A dancing table-top robot needs a cover over its chest, to hide screw heads and take knocks when it falls on its front.

Measure from the centreline and shoulder line, on the outer face of the front torso plate. That plate is 141.7 mm wide from +11 to -30 mm, then steps in to 132 mm and tapers to 72 mm at -87.5. Two M3 threaded standoffs at (±55.5, -33) end 4.5 mm in front of it. Screw heads on the plate stand up to 2.4 mm high. At (±32.5, -99.5) the hip joints stick out in front of the plate, and their moving ends sweep a radius of 11 mm. At the shoulders the arms' brackets turn 75.5 mm from the centreline. The head's shaft, at (0, 18), ends 5 mm in front of the plate.

The robot weighs 1.65 kg. We need 1,000 covers a year, and the cover should look like a chest, not a lid.

A thousand a year doesn't pay for a forming tool, so I get the chest's shape from straight bends: 1.5 mm 5052-H32, laser cut and folded.

The middle stands 6 mm forward of two side wings, with a 30° slope between. The slopes give the relief of a chest and stiffen the broad panel like two ribs. The wings sit on the standoffs, 4.5 mm off the plate, so the 2.4 mm screw heads are clear.

At the shoulders a 9 mm lip folds back on each side and reaches 3 mm past the plate's front face, with 0.2 mm of play. That leaves almost 3 mm to the arms' brackets. The lips also locate the cover sideways while its four screws go in.

The bottom edge is at -86 mm. The hip joints sweep up to -88.5 mm, so they pass below it. Six slots and a small window open up the middle, and the top edge is notched below the head's shaft.

Four screws hold the cover, because its top edge can land first in a fall on the front. With only the lower two, 45 mm below that edge, about 150 N there bends the wings round the screws and back onto the plate. The robot's 1.65 kg, dropping some 150 mm, brings 2.4 J, or over 500 N across that 4.5 mm gap. The upper two, at (±55.5, 1.5), cut the lever to 10.5 mm, so the same bend takes 150 x 45 / 10.5, or about 640 N. They need two more M3 standoffs on the plate, which also end 4.5 mm in front of it. I ask the plate's designer for these, and the cover relies on them. A hard fall may still dent the sheet.

The part in FreeCAD (millimetres):

```python
"""Chest shell. The front of the raised middle is z = 0, 12 mm in front of the torso plate, and z runs back toward the plate.
Slopes lead back to the wings, whose lips wrap the shoulders."""

import math
import FreeCAD as App
import Part
from FreeCAD import Vector

T, BEND_R = 1.5, 1.5
SETBACK = T + BEND_R  # of a square bend, from its outer face
M3_HOLE = 3.2
SEAT_PLAY = 0.2  # of the shoulder servos in the torso; it counts toward the plate's width
SERVO_H = 40.5
FACE = SERVO_H / 2
DRIVE_Z = 26.5
FORK_REACH = 22
HOLDER_HALF = FACE + SEAT_PLAY / 2 + T
SHOULDER_X = 97.5
PITCH_SERVO_X = SHOULDER_X - FORK_REACH - DRIVE_Z
PLATE_HALF = PITCH_SERVO_X + HOLDER_HALF
ARMPIT = (66, -30)
SHELL_SCREW = (55.5, -33)
SHELL_TOP_SCREW = (55.5, 1.5)  # close to the top edge, which can land first in a fall
SHELL_TOP, SHELL_BOTTOM, SHELL_WAIST, SHELL_ARMPIT = 12, -86, 31, 62
SHELL_MID, SHELL_RISE, SHELL_SLOPE, SHELL_LIP, SHELL_PLAY = 40.5, 6, 30, 9, 0.2
SHELL_NOTCH = [(31, 2), (13.5, -9)]
SHELL_SLOTS = [(15.8, -46.5, 22.5, 8.4), (15.2, -59, 15.5, 7.2), (14.5, -71.8, 20, 8.2)]  # middle, width, height
SHELL_WINDOW, SHELL_HOLE = (-24, 15, 9), (7.2, -80.3, 3)


def outline(*corners):
    """A face through corners (x, y) or (x, y, radius)."""
    points = [Vector(c[0], c[1], 0) for c in corners]
    joints = []  # start, middle and end of each corner's arc
    for i, c in enumerate(corners):
        p = points[i]
        if len(c) < 3:
            joints.append((p, None, p))
            continue
        u = (points[i - 1] - p).normalize()
        v = (points[(i + 1) % len(points)] - p).normalize()
        half = u.getAngle(v) / 2
        reach = c[2] / math.tan(half)
        middle = p + (u + v).normalize() * (c[2] / math.sin(half) - c[2])
        joints.append((p + u * reach, middle, p + v * reach))
    edges = []
    for i, (start, middle, end) in enumerate(joints):
        if middle is not None:
            edges.append(Part.Arc(start, middle, end).toShape())
        edges.append(Part.LineSegment(end, joints[(i + 1) % len(joints)][0]).toShape())
    return Part.Face(Part.Wire(edges))


def panel(*corners):
    """A sheet of thickness T on the outline through corners."""
    return outline(*corners).extrude(Vector(0, 0, T))


def slot(x, y, w, h, r):
    """A rounded rectangle around (x, y), as deep as the sheet."""
    return panel((x - w / 2, y - h / 2, r), (x + w / 2, y - h / 2, r), (x + w / 2, y + h / 2, r), (x - w / 2, y + h / 2, r))


def hole(x, y, d):
    return Part.makeCylinder(d / 2, T, Vector(x, y, 0))


def fold(plane, edge, y0, y1, angle, start=0):
    """The bend that leaves a panel at x = edge, and the plane of the next panel, which begins at x = start."""
    lift = SETBACK if angle > 0 else -BEND_R
    root = Part.Face(Part.makePolygon([Vector(edge, y, z) for y, z in ((y0, 0), (y1, 0), (y1, T), (y0, T), (y0, 0))]))
    bend = root.revolve(Vector(edge, 0, lift), Vector(0, -math.copysign(1, angle), 0), abs(angle))
    turn = App.Placement(Vector(edge, 0, lift), App.Rotation(Vector(0, 1, 0), -angle))
    back = App.Placement(Vector(-start, 0, -lift), App.Rotation())
    return bend.transformed(plane.toMatrix()), plane * turn * back


def taper(x):
    return SHELL_BOTTOM + (x - SHELL_WAIST) * (ARMPIT[1] - SHELL_BOTTOM) / (SHELL_ARMPIT - SHELL_WAIST)


slope, knee = math.radians(SHELL_SLOPE), math.tan(math.radians(SHELL_SLOPE / 2))
wing_x, lip_x = SHELL_MID + SHELL_RISE / math.tan(slope), PLATE_HALF + SHELL_PLAY + T - SETBACK
mid_end, wing_start = SHELL_MID - SETBACK * knee, wing_x + BEND_R * knee
slope_l = SHELL_RISE / math.sin(slope) - (SETBACK + BEND_R) * knee
first, ramp = fold(App.Placement(), mid_end, taper(SHELL_MID), SHELL_TOP, SHELL_SLOPE)
second, wing = fold(ramp, slope_l, taper(wing_x), SHELL_TOP, -SHELL_SLOPE, wing_start)
third, lip = fold(wing, lip_x, ARMPIT[1], SHELL_TOP, 90, SETBACK)

middle_panel = panel((0, SHELL_BOTTOM), (SHELL_WAIST, SHELL_BOTTOM, 9), (mid_end, taper(SHELL_MID)), (mid_end, SHELL_TOP),
                     (SHELL_NOTCH[0][0], SHELL_TOP, 1), (*SHELL_NOTCH[0], 1), (*SHELL_NOTCH[1], 2), (0, SHELL_NOTCH[1][1]))
for x, y, w, h in SHELL_SLOTS:
    middle_panel = middle_panel.cut(slot(x, y, w, h, 2))
middle_panel = middle_panel.cut(slot(0, *SHELL_WINDOW, 0.8))
middle_panel = middle_panel.cut(hole(*SHELL_HOLE))

ramp_panel = panel((0, taper(SHELL_MID)), (slope_l, taper(wing_x)), (slope_l, SHELL_TOP), (0, SHELL_TOP))

wing_panel = panel((wing_start, taper(wing_x)), (SHELL_ARMPIT, ARMPIT[1], 1), (lip_x, ARMPIT[1]), (lip_x, SHELL_TOP), (wing_start, SHELL_TOP))
for x, y in (SHELL_SCREW, SHELL_TOP_SCREW):
    wing_panel = wing_panel.cut(hole(x, y, M3_HOLE))

lip_panel = panel((SETBACK, ARMPIT[1]), (SHELL_LIP, ARMPIT[1], 1), (SHELL_LIP, SHELL_TOP, 1), (SETBACK, SHELL_TOP))

side = middle_panel.multiFuse([
    first,
    ramp_panel.transformed(ramp.toMatrix()),
    second,
    wing_panel.transformed(wing.toMatrix()),
    third,
    lip_panel.transformed(lip.toMatrix()),
]).removeSplitter()
shell = side.fuse(side.mirror(Vector(0, 0, 0), Vector(1, 0, 0))).removeSplitter()

result = shell
Part.show(result)
```
